Between a robot's central pivot and its load deck sits this part. Datum: the pivot axis, with angles from one reference line.
- Pivot housing below: spigot 49.75 mm across, 3.5 mm high, and six M3 threads on a 60 mm circle from 30 degrees.
- Deck above, on six pressed-in posts with 6 mm spigots, 3.5 mm long, on a 220 mm circle from 30 degrees.
- A 138 mm plate lies flat on top, held by three M3 screws on an 82 mm circle from 0 degrees.
- On the 90 degree line: a 3 mm dowel at 92 mm that indexes the deck, and a 6 x 3 mm magnet at 75 mm.
- Cable plugs underneath, from about 60 mm outward, must stay reachable from above.
- Load: 5 kg centred up to 135 mm out, in any direction.
- 20 a year.

The plugs below rule out a full disc, so this is a spoked wheel: a 96 mm centre, six spokes 22 mm wide and a 10 mm rim of 236 mm outside diameter. It is laser-cut from 4 mm 6061-T6, with the fitted holes drilled and reamed afterwards.

The spokes start at 30 degrees, so each one leads straight to a deck post. Dowel and magnet find their place on the 90 degree spoke.

In the worst case one post takes 50 x 135/110 = 61 N. At the spoke's root, 62 mm inward, that is 3.8 N m on a section modulus of 59 mm³, or 65 MPa. This is about a quarter of the yield strength, even if no other spoke helps. The windows have 5 mm corner radii.

Six countersunk screws hold it to the housing. Their heads are flush, since another plate lies on top.

The model, in build123d:

```python
"""Deck carrier."""

import math
from build123d import *

DECK_CIRCLE = 220
INDEX_PIN = (0, 92)
PLATE_T = 4
PLATE_R = 5
M3_CLEAR = 3.4
M3_SINK = 6.72
DOWEL_PRESS = 2.98
HOUSING_D = 50
HOUSING_CIRCLE = 60
DISC_PLATE_CIRCLE = 82
CARRIER_D, CARRIER_RIM, CARRIER_HUB, SPOKE_W = 236, 216, 96, 22  # the windows uncover the plugs
DECK_POST_SPIGOT = 6
HOME_R = 75
MAGNET_HOLE = 6.1
ON_FLOOR = (Align.CENTER, Align.CENTER, Align.MIN)


def circle_of(diameter, count, start=0, centre=(0, 0)):
    """Places evenly spaced on a bolt circle."""
    turns = [math.radians(start + 360 * k / count) for k in range(count)]
    return [(centre[0] + diameter / 2 * math.cos(t), centre[1] + diameter / 2 * math.sin(t)) for t in turns]


DECK_SCREWS = circle_of(DECK_CIRCLE, 6, 30)
CARRIER_SCREWS = circle_of(HOUSING_CIRCLE, 6, 30)
DISC_PLATE_SCREWS = circle_of(DISC_PLATE_CIRCLE, 3)
MAGNET_AT = (0, HOME_R)

with BuildPart() as carrier:
    Cylinder(CARRIER_D / 2, PLATE_T, align=ON_FLOOR)
    with BuildSketch() as windows:
        Circle(CARRIER_RIM / 2)
        Circle(CARRIER_HUB / 2, mode=Mode.SUBTRACT)
        with PolarLocations(0, 3, 30, 180):
            Rectangle(CARRIER_D, SPOKE_W, mode=Mode.SUBTRACT)
        fillet(windows.vertices(), PLATE_R)
    extrude(amount=PLATE_T, mode=Mode.SUBTRACT)
    Hole(HOUSING_D / 2)
    with Locations([(x, y, PLATE_T) for x, y in CARRIER_SCREWS]):
        CounterSinkHole(M3_CLEAR / 2, M3_SINK / 2, counter_sink_angle=90)
    with Locations(DISC_PLATE_SCREWS):
        Hole(1.5)  # M3
    with Locations(DECK_SCREWS):
        Hole(DECK_POST_SPIGOT / 2)
    with Locations(INDEX_PIN):
        Hole(DOWEL_PRESS / 2)
    with Locations(MAGNET_AT):
        Hole(MAGNET_HOLE / 2)

result = carrier.part
```
